The nose of the tug is closed on top by a removable steel deck, 4 mm thick. Four identical posts hold it 126 mm above a welded steel shelf. Each deck corner has a countersunk hole for a flush M4 × 12 screw, which enters the post from above. The foot stands on the flat shelf and never has to come off.

The emergency stop button sits on this deck. A fist on it can put 500 N on a single post. With the deck off, mechanics working on the switchgear will also knock against the posts. The space is covered but damp. At 60 tugs a year we need 240 posts, so please keep the work on each one short.

A post that stays for good can be welded to the shelf, so only its top needs machining. I saw it from 16 mm round S235 bar to 126 mm and tap one end M4. Against the damp it is painted black after welding, with the thread plugged.

The fist's load is small: 500 N on 201 mm² is 2.5 MPa. The diameter serves knocks and handling instead. Pushed sideways at its top, the post yields at 235 MPa × 402 mm³ / 126 mm = 750 N; a 10 mm post would yield at 180 N. A 16 mm foot stands square by itself while it is welded all round, and it leaves 6 mm of steel around the thread.

The flush screw is 12 mm long and passes 4 mm of deck, so 8 mm enters the post. The thread is 10 mm deep, and the drilled hole goes 2 mm deeper for the tap. Hexagon standoffs would save the weld, but would need a thread at the foot as well.

CAD program (CadQuery, mm):

```python
"""Deck post. Its top is at z = 0 and its foot at z = -126; TOP_Z and SHELF_Z are heights above the ground."""

import cadquery as cq

TOP_Z = 675
DECK_T = 4
PLATE = 10
SHELF_Z = 535  # underside of the shelf
SHELF_TOP = SHELF_Z + PLATE
POST_D = 16
DECK_THREAD = 10
PITCH = {2: 0.4, 3: 0.5, 4: 0.7, 5: 0.8, 6: 1, 8: 1.25, 10: 1.5, 12: 1.75, 16: 2}


def drilled(d, depth, thread=None):
    """A blind hole down from z = 0 with the drill's point; with thread, tapped that deep."""
    core = (d - PITCH[d]) / 2 if thread else d / 2
    mouth = [(d / 2, 0), (d / 2, -thread), (core, -thread)] if thread else [(core, 0)]
    return (
        cq.Workplane("XZ")
        .polyline([(0, 0), *mouth, (core, -depth), (0, -depth - core * 0.6)])
        .close()
        .revolve(360, (0, 0, 0), (0, 1, 0))
    )


def tapped(d, thread):
    return drilled(d, thread + 3 * PITCH[d], thread)


DECK_POST_L = TOP_Z - DECK_T - SHELF_TOP

post = (
    cq.Workplane("XY")
    .circle(POST_D / 2)
    .extrude(-DECK_POST_L)
    .cut(tapped(4, DECK_THREAD))
)

result = post
```
